A toy robot has a torsion spring at each knee, 200,000 a year in all, which brings its feet back side by side and keeps the leg's pivots on one side of their play. It sits on a 3 mm pin, in 6.7 mm of room between two collars. From the pin's axis, one leg bears on a 7.4 mm post of the boot, 13 mm behind and 11.5 mm below, and the other on a 4.7 mm post of the thigh, 3.5 mm in front and 18.9 mm above. The knee swings ±15° at one or two steps a second, and the spring must never go slack; the body's weight spreads the two legs with 2.2 N mm a degree, which the pair must overcome by about two to one.

Two to one over 2.2 N mm a degree means 4.4 for the pair, so 2.2 each. Wire of 1 mm, wound 4.2 turns on a mean diameter of 5 mm, gives that once the bending of the legs is counted.

Fitted on a straight knee the spring is wound by 22°, so over the swing it works between 7 and 37°. The coil's shift against the pin takes up 2.6° of that, and a coiler's usual ±10° on the free angle would let some springs go slack. So the angle between the free legs, 125°, must be held to ±4°; then none does. But a robot's two springs push against each other, and a pair from the two ends of that range, 8° apart, would leave each leg at rest 2.2 x 8 / (4.4 - 2.2) = 8° off upright, with the feet not side by side. So the springs must also be sorted by that angle into steps of 2°, and each robot given two from the same step, which keeps its legs within 2°. The most torque is (37 + 4) x 2.2 = 90 N mm, or 90 / 0.098 = 920 MPa. The coil's tight curve raises that by 1.175 on its inside, to 1,080 MPa, about half the strength of music wire this thin, which is fit for repeated swings.

The coil is 4 mm inside, which leaves room on the pin as the load winds it tighter. At a pitch of 1.1 mm it is 5.6 mm long, so it fits the 6.7 mm, and the turns stay 0.1 mm apart and don't rub.

Both legs are straight and pass their posts by 2 mm, so they can't slip off. A spring coiler makes it from one length of wire, with the legs standing wider when free.

The part in FreeCAD (millimetres):

```python
"""Knee spring."""

import math
import FreeCAD as App
import Part
from FreeCAD import Vector

POST_D = 4.6
WELL_D = 7.2
KNEE_Z = 90.5
SPRING_WIRE = 1
SPRING_R = 2.5
SPRING_PITCH = 1.1
SPRING_TURNS = 4
SPRING_TIP = 2
THIGH_SCREWS = [(28, -4, 124.9), (29.5, -3.5, 109.4)]  # x, y to the back, z up from the ground
BOOT_SCREWS = [(39, -34.8, 12.2), (38, -8.4, 50), (34.5, 13, 79), (38, 29.7, 25.7)]
X = Vector(1, 0, 0)


def spring_leg(post, post_r, hand):
    """Where a leg leaves the coil, its direction and its length, if it lies on the far side of a post; x is the knee's axis."""
    to_post = Vector(0, post[1], post[2] - KNEE_Z)
    length = to_post.Length
    lean = math.asin((SPRING_R + post_r + SPRING_WIRE / 2) / length)
    way = App.Rotation(X, -hand * math.degrees(lean)).multVec(to_post * (1 / length))
    return X.cross(way) * (hand * SPRING_R), way, length * math.cos(lean) + SPRING_TIP


SPRING_LEGS = [spring_leg(BOOT_SCREWS[2], WELL_D / 2 + 0.1, -1), spring_leg(THIGH_SCREWS[1], POST_D / 2 + 0.05, 1)]  # on the boot, and on the thigh
SPRING_ANGLE = 360 * SPRING_TURNS + math.degrees((SPRING_LEGS[0][1] * -1).getAngle(SPRING_LEGS[1][1]))


def spring_path():
    (start, to_boot, first), (_, to_thigh, last) = SPRING_LEGS
    height = SPRING_PITCH * SPRING_ANGLE / 360
    axis = X * -1
    helix = Part.makeHelix(SPRING_PITCH, height, SPRING_R)
    helix.Placement = App.Placement(X * (height / 2), App.Rotation(start, axis.cross(start), axis, "ZXY"))
    coil = helix.Edges[0]
    coil_start, coil_end = [v.Point for v in coil.Vertexes]
    return Part.Wire([
        Part.makeLine(coil_start + to_boot * first, coil_start),
        coil,
        Part.makeLine(coil_end, coil_end + to_thigh * last),
    ])


def make_knee_spring():
    """Its load winds it tighter. It is drawn as fitted on a straight knee, wound by 22°."""
    path = spring_path()
    leg = path.Edges[0]
    tip = leg.valueAt(leg.FirstParameter)
    way = leg.tangentAt(leg.FirstParameter)
    profile = Part.Wire([Part.Circle(tip, way, SPRING_WIRE / 2).toShape()])
    return path.makePipeShell([profile], True, False)


result = make_knee_spring()
Part.show(result)
```
